- Joins a lamp to the camera housing above it, on a tilting camera head, and carries the lamp's lead inside.
- Camera housing: stainless tube, 110 mm outside, 94 mm bore.
- Lamp housing: stainless, 87 mm outside, 76 mm bore. Its axis is parallel, 112 mm below.
- Both are cross-bored to suit the neck, and welded to it.
- Nothing may stand into either bore: a camera sled and a lamp board slide past.
- One lead of 2.5 mm passes through.
- The lamp weighs 1.8 kg; allow 5 g in any direction.
- Both housings are flameproof, and the neck is part of their wall.
- Hosing and sun.
- 200 a year.

A short thick tube, turned from 304 bar like the two housings, so that all three weld and polish alike.

The length is 26 mm. Of that, 13.5 mm bridges the gap between the housings, 8 mm fills the camera housing's wall, and 4.5 mm enters the lamp's 5.5 mm wall. Both ends stop at or short of the bores, so nothing catches the sled or the board.

A 12 mm bore passes the 2.5 mm lead easily. The outside is 29 mm, which leaves a wall of 8.5 mm, as stout as the housings it belongs to. Strength is no issue: 5 g on the lamp is 88 N, about 57 mm below the upper weld, so 5 N·m and roughly 2 MPa. The diameter buys weld length and stiffness.

All edges are chamfered 0.5 mm, which helps the neck into its bores and spares the lead.

CAD program (CadQuery, mm):

```python
"""Lamp neck."""

import cadquery as cq

CAMERA_BORE = 94
LAMP_DROP = 112
NECK_D = 29
LAMP_M = 78

top, low = -CAMERA_BORE / 2, LAMP_M / 2 - LAMP_DROP
neck = (
    cq.Workplane("XY", origin=(0, 0, low))
    .circle(NECK_D / 2)
    .circle(12 / 2)
    .extrude(top - low)
    .faces("|Z")
    .edges()
    .chamfer(0.5)
)

result = neck
```
